In a hand-driven lifting gear, a worm on the crank's shaft drives a bronze wheel. Datum: the point of the worm's axis nearest to the wheel's axis.

- The wheel has 20 right-hand teeth of normal module 2.5, pressure angle 20 degrees and helix 18 degrees, with a tip diameter of 57.6 mm. Its axis crosses the worm's at right angles, 42.5 mm away.
- One crank turn must move the wheel by four teeth.
- The shaft is 16 mm in diameter. A 5 mm cross pin, 30 mm from the datum on the crank's side, fixes the worm to it.
- Bushes leave room from 44 mm on the crank's side to 34 mm on the other, and 25 mm of radius.
- Torque: up to 4.4 N m by hand, in either direction. Greased.
- Quantity: 1,200 a year.

Four teeth a turn calls for four starts, with a lead of 33 mm and a pitch diameter of 32.4 mm.

C45 steel is hard enough against bronze at hand speed without heat treatment. The bore and all four starts are cut from the bar in one chucking, so the thread runs true to the bore.

- The threaded length is 44 mm. The wheel's tip circle dips into the worm over 32 mm, so almost 6 mm is left at each end.
- The tip diameter is 37.4 mm, within the room. About 5 mm of steel remains between thread root and bore.
- A plain hub, 25 mm in diameter and 16 mm long, takes the cross pin. Drilled there, the hole stays out of the thread. At 4.4 N m the torque puts 4.4 / 0.016 = 275 N on each side of the pin. The worm touches neither bush, so the pin takes its end thrust too: without friction 2 pi x 4.4 / 0.033 = 838 N, or 419 N on each side. Square to each other, the two make about 500 N on each side, a light load for a 5 mm steel pin.

The whole worm is 60 mm long, against 78 mm between the bushes.

The part in CadQuery (millimetres):

```python
"""Worm."""

import math
import cadquery as cq

MODULE = 2.5
STARTS = 4
LEAD_ANGLE = 18
WORM_LEAD = 33
WORM_L = 44
WORM_R, WORM_FLANK, BACKLASH = STARTS * MODULE / math.sin(math.radians(LEAD_ANGLE)) / 2, 21, 0.15
WORM_HUB = (25, 16)
WORM_PIN = 5
WORM_PIN_Y = -30
WORM_BUSH = (16, 22, 16)


def lean(depth, draft):
    return depth * math.tan(math.radians(draft))


def groove(body, r0, w0, r1, w1, lead, z, turns, angle=0):
    """A right-hand helical groove, w0 wide at radius r0 and w1 at r1, that begins at height z."""
    turn = (
        cq.Workplane("XZ")
        .polyline([(r0, -w0 / 2), (r1, -w1 / 2), (r1, w1 / 2), (r0, w0 / 2)])
        .close()
        .sweep(cq.Workplane(obj=cq.Wire.makeHelix(lead, lead, r0)), isFrenet=True)
        .rotate((0, 0, 0), (0, 0, 1), angle)
    )
    for k in range(turns):
        body = body.cut(turn.translate((0, 0, z + k * lead)), clean=False)
    return body


WORM_ROOT, WORM_GAP = WORM_R - 1.25 * MODULE, WORM_LEAD / STARTS / 2 + BACKLASH - 2 * lean(1.25 * MODULE, WORM_FLANK)


def worm_blank():
    tip, half, bore = round(WORM_R + MODULE, 1), WORM_L / 2, WORM_BUSH[0] / 2
    hub, end = WORM_HUB[0] / 2, -half - WORM_HUB[1]
    pin = cq.Workplane("XZ", origin=(0, tip, WORM_PIN_Y)).circle(WORM_PIN / 2).extrude(2 * tip)
    return (
        cq.Workplane("XZ")
        .polyline([(bore, end + 0.5), (bore + 0.5, end), (hub - 0.5, end), (hub, end + 0.5), (hub, -half),
                   (tip, -half), (tip, half), (bore + 0.5, half), (bore, half - 0.5)])
        .close()
        .revolve(360, (0, 0, 0), (0, 1, 0))
        .cut(pin)
    )


worm = worm_blank()
for k in range(STARTS):
    worm = groove(worm, WORM_ROOT, WORM_GAP, WORM_ROOT + 2.5 * MODULE,
                  WORM_GAP + 2 * lean(2.5 * MODULE, WORM_FLANK), WORM_LEAD, -WORM_LEAD, 2, k * 360 / STARTS)

result = worm
```
